- One round part for two jobs on a tracked robot, 400 a year in all.
- Job 1: it sits under the head (14 mm) of an M8 screw that clamps an idler axle through a 9 mm slot. An M8 jack screw pushes on its side, its axis 12 mm from the mounting face, to tension the track. Both runs of the track can pull on the axle at once, up to about 1,100 N plus pre-tension, shared by two collars.
- Job 2: on an M8 screw through a plate, it stops a swinging arm. The arm's edge must halt 13 mm from the screw's axis. The arm is 8 mm thick and starts 7 mm from the mounting face, give or take 2.
- Always wet, with grit; the jack's point must not dig in.

Both jobs need a hard cylinder on an M8 screw, so one turned piece serves for both. The arm's stopping distance sets the diameter at 26 mm.

Length comes from the arm: at its farthest it covers 9 to 17 mm from the mounting face. An 18 mm collar with a 1 mm chamfer is still full diameter at 17 mm. The jack screw touches between 8 and 16 mm, so it lands on the same flat length.

The 8.5 mm bore keeps the collar close to its screw. On the slotted plate the 25 mm face inside the chamfer bridges the 9 mm slot with 8 mm each side. Stainless 303 turns freely, needs no coating that the jack or arm would wear through, and is harder under the jack's point than aluminium. The mounting end has only a 0.5 mm chamfer, to keep its clamping face wide.

The model, in FreeCAD:

```python
"""Axle collar. Takes a jack screw's push on the idler axle, or stops a lifted arm."""

import FreeCAD as App
import Part
from FreeCAD import Vector

LEAD = 0.5  # lead-in chamfer
COLLAR_D = 26
COLLAR_L = 18


def rim(shape, z):
    """The edges of a round piece that lie at height z."""
    return [e for e in shape.Edges if abs(e.BoundBox.ZMin - z) < 1e-3 and abs(e.BoundBox.ZMax - z) < 1e-3]


collar = Part.makeCylinder(COLLAR_D / 2, COLLAR_L)
collar = collar.makeChamfer(LEAD, rim(collar, 0))
collar = collar.makeChamfer(1, rim(collar, COLLAR_L))
collar = collar.cut(Part.makeCylinder(4.25, COLLAR_L + 2, Vector(0, 0, -1)))

result = collar
Part.show(result)
```
